Sprung arms in a satellite keep a coil of thin steel strip from swelling, and guide the next strip out. Each arm carries two rollers. This brief is for the roller; sixteen a year.

It turns on a fixed steel pin of 4 mm, between two ears that are 29 mm apart and rounded to 3.3 mm about the pin. The roller, not the ears, must touch the strip. The arm's web ends 7 mm from the pin's axis. At the end of travel one roller of each of the four arms drops into a notch of 5.1 mm radius in the coil's hub. The notch's flank meets 13 mm of the roller's length, and so the rollers stop the hub.

- Load: an arm spring of 175 N mm on the full coil, acting 37 mm from its pivot.
- Strip: 35 mm high, 0.075 mm thick, easily scratched or creased.
- Motion: a 2.2 m run at about 0.5 m/s.
- Stop: four rollers share the blow of hub, strips and sail, worth about 0.55 kg at 0.4 m/s.
- No lubricant; vacuum; -40 to 70 °C.

The running load is only 175 / 37 = 5 N, so a plain sleeve on its pin will do, with no bearing inside. PTFE runs dry on steel and is soft against the foil. I turn it from rod.

The stop is a harder knock: 0.5 × 0.55 × 0.4² = 0.044 J, or 11 N mm for each of the four rollers. PTFE yields at about 10 MPa, so where the flank bears, some 2 mm wide and 13 mm long, it gives way at 260 N and takes up the blow in 11 / 260 = 0.04 mm. So small a dent doesn't hinder the roller.

The outside is 8 mm. That stands 0.7 mm proud of the ears, stays clear of the web and fits the notch. The length is 28.6 mm, so the strip is pressed over most of its height and not along a narrow line.

PTFE moves a lot with temperature. At 70 °C the roller grows by about 28.6 × 50 × 0.00012 = 0.17 mm, and the 0.4 mm of end play takes that. The bore is 4.1 mm; at -40 °C it loses about 0.03 of its 0.1 mm of play, so the roller stays free. Both outer edges have a 0.3 mm chamfer, to keep a sharp corner off the foil.

The model, in CadQuery:

```python
"""Arm roller."""

import cadquery as cq

BREAK = 0.3  # chamfer on both outer edges
ARM_H = 35
EAR_T = 3
END_PLAY = 0.2
ROLLER_D = 8
ROLLER_PIN = 4
ROLLER_BORE = ROLLER_PIN + 0.1
ARM_ROLLER_L = ARM_H - 2 * EAR_T - 2 * END_PLAY

result = (
    cq.Workplane("XY")
    .circle(ROLLER_D / 2)
    .extrude(ARM_ROLLER_L)
    .edges("%CIRCLE")
    .chamfer(BREAK)
    .faces(">Z")
    .workplane()
    .hole(ROLLER_BORE)
)
```
